A trim ring is needed to frame the lens of a small flying camera and hold a flat clear cover, 7.4 mm across and 0.5 mm thick, in front of it. It sits in a round recess 11.1 mm across and 1.7 mm deep, which widens to 12 mm over its outer 0.4 mm; taking the recess's floor as zero and forward as positive, a well 9.4 mm across and 0.55 mm deep lies behind that floor, the lens's barrel, 7 mm across, stands in the well up to -0.3 mm, and the lens glass, 4.6 mm across, crowns forward to 0.4 mm. The ring carries no load beyond a fingertip, must not throw light back into the lens or stand proud of the recess, and is made 100,000 times a year.

Stray light decides the colour: black ABS, injection moulded, needs no paint.

The ring is 11 mm across, which leaves 0.05 mm a side in the recess, with a 0.2 mm bevel at the back to lead it in. It is glued down on the land around the well. The gate goes on the back, over the 1.2 mm that the well leaves free around the lens's barrel. If it is 0.8 mm across and centred 4.1 mm from the axis, it clears barrel and land by 0.2 mm each, so a stub of up to 0.5 mm needs no trimming and no scar shows.

The opening is 5.2 mm, wider than the glass, and opens slightly toward the front. The cover is glued to a ledge at 0.9 mm, 0.5 mm clear of the glass's crown. Its pocket is 7.5 mm across. The cover's face then lies at 1.4 mm and the ring's rim at 1.6 mm, both below the recess's mouth, so neither touches a table. A shallow cone joins rim and cover.

CAD program (build123d, mm):

```python
"""Lens bezel."""

from build123d import *

BEZEL_D, BEZEL_T, COVER_D, COVER_T, COVER_SUNK, PUPIL_D = 11, 1.7, 7.4, 0.5, 0.8, 5.2


def turned(points):
    """The outline (radius, z) revolved about z."""
    with BuildPart() as body:
        with BuildSketch(Plane.XZ):
            Polygon(*points, align=None)
        revolve(axis=Axis.Z)
    return body.part


r, seat = BEZEL_D / 2, BEZEL_T - COVER_SUNK
with BuildPart() as bezel:
    add(turned([(PUPIL_D / 2, 0), (r - 0.2, 0), (r, 0.2), (r, BEZEL_T - 0.1), (r - 0.5, BEZEL_T - 0.1), (COVER_D / 2 + 0.1, seat + COVER_T), (COVER_D / 2 + 0.05, seat), (PUPIL_D / 2 + 0.2, seat)]))

result = bezel.part
```
